All positions are from the pivot's centre, towards the rear and up.

- The arm carries one hub motor of a delivery robot and lets it rise and fall by 6 degrees each way.
- Pivot: two flanged bushes, 12 mm outside and 9 mm long under the flange, in a fork 22.6 mm wide.
- Motor axle: at 95 / 25, 16 mm round with two level flats 12 mm apart and 22 mm long. Its torque reverses, up to 9 N m, and it must sit without play.
- Spring: presses with 70 to 130 N on a 28 mm seat at 95 / 53.
- Upper rubber stop: 15 mm across, its end at 121 / 99. Lower stop: 12 mm across, its top at 155 / 58. The arm must meet them at the ends of its swing.
- A chassis plate, its top 55 up, begins 142 to the rear.
- The wheel's middle runs 40 mm to one side. The same arm should serve right and left.
- 4,000 a year.

A closed hole would need clearance round the axle, and reversing torque would hammer it loose. I use an open slot from below, 16.1 mm wide and 11.5 mm deep. The 12 mm flats stand 0.5 mm proud, so a cap on two M6 screws grips the axle before it touches the arm.

The arm is one flat profile, 20 mm thick, milled from 6061-T6 bar. That thickness takes both bushes and nearly the whole length of the flats. All threads lie in its middle plane, so one arm fits both sides.

The spring seat's M5 thread stands right above the axle, and the spring's force goes straight into it. The drilled hole ends 4 mm above the slot.

Behind the axle a neck rises past the edge of the chassis plate and turns into an 11 mm thick tail. The tail runs between the two stops, so one limb ends both bump and droop.

The part in build123d (millimetres):

```python
"""Suspension arm. Drawn lying on its side: x is the robot's y, towards the rear, and y its z, up.
The origin is on the floor under the axle, so the pivot's centre is at (-95, 45)."""

from math import radians, tan
from build123d import *

TAP_DRILL = {3: 2.5, 4: 3.3, 5: 4.2, 6: 5}
WHEEL_D = 140
AXLE_Z = WHEEL_D / 2
AXLE_D = 16
AXLE_FLATS = 12
ARM_T = 20
ARM_R = 12
ARM_TOP = 98
ARM_NECK, ARM_TAIL, TAIL_ZS = (24, 36), 68, (119.5, 130.5)  # the tail runs between the two rubber stops
PIVOT_Y = -95
PIVOT_Z = 45
BUSH_D = 12
CLAMP_L = 50
CLAMP_PITCH = 32
CLAMP_GAP = 0.5
AXLE_SEAT = AXLE_D + 0.1
CLAMP_TAP, SEAT_TAP = (16, 20), (14, 18)  # thread, drill
LEAD_IN = 0.5
Y = Vector(0, 1, 0)
SIDES = (1, -1)  # behind and ahead of the axle


def span(u0, u1, v0, v1):
    return [(u0, v0), (u1, v0), (u1, v1), (u0, v1)]


def rod(at, way, d, length, draft=0):
    """A cylinder from a point along a direction; with draft it grows on its way."""
    plane = Plane(origin=at, z_dir=way)
    if draft:
        return Solid.make_cone(d / 2, d / 2 + length * tan(radians(draft)), length, plane)
    return Solid.make_cylinder(d / 2, length, plane)


def holes(*rows):
    """A sketch of round holes, from rows of (diameter, places)."""
    with BuildSketch() as sketch:
        for d, places in rows:
            with Locations(*places):
                Circle(d / 2)
    return sketch.sketch


def arm_outline():
    """The suspension arm from the side, as (y, z, corner radius)."""
    foot, nose, belly = AXLE_Z - AXLE_FLATS / 2 + CLAMP_GAP, PIVOT_Y - ARM_R, PIVOT_Z - ARM_R
    return [(nose, PIVOT_Z + ARM_R - 2, ARM_R - 1), (nose, belly, ARM_R - 1), (PIVOT_Y + 15, belly, 20), (-CLAMP_L / 2 - 5, foot, 10), (ARM_NECK[1], foot, 10),
            (ARM_NECK[1], TAIL_ZS[0], 9), *((ARM_TAIL, z, 3) for z in TAIL_ZS), (ARM_NECK[0], TAIL_ZS[1], 3), (ARM_NECK[0], ARM_TOP, 9), (-CLAMP_L / 2, ARM_TOP, 10)]


def tapped(at, way, d, thread, drill):
    """A blind tapped hole with the drilled room under its thread."""
    return rod(at, way, d, thread) + rod(at, way, TAP_DRILL[d], drill)


def arm_side():
    with BuildSketch() as side:
        Polygon(*[corner[:2] for corner in arm_outline()], align=None)
        for x, y, radius in arm_outline():
            fillet(side.vertices().sort_by_distance((x, y))[0], radius)
    return side.sketch


foot = arm_outline()[3][1]
with BuildPart() as part:
    with BuildSketch():
        add(arm_side())
        Polygon(*span(-AXLE_SEAT / 2, AXLE_SEAT / 2, foot, AXLE_Z + AXLE_FLATS / 2), align=None, mode=Mode.SUBTRACT)
        add(holes((BUSH_D, [(PIVOT_Y, PIVOT_Z)])), mode=Mode.SUBTRACT)
    extrude(amount=ARM_T)
    chamfer([e for e in part.edges().filter_by(GeomType.CIRCLE) if e.is_closed], LEAD_IN)
    add([tapped((s * CLAMP_PITCH / 2, foot, ARM_T / 2), Y, 6, *CLAMP_TAP) for s in SIDES], mode=Mode.SUBTRACT)
    add(tapped((0, ARM_TOP, ARM_T / 2), -Y, 5, *SEAT_TAP), mode=Mode.SUBTRACT)

result = part.part
```
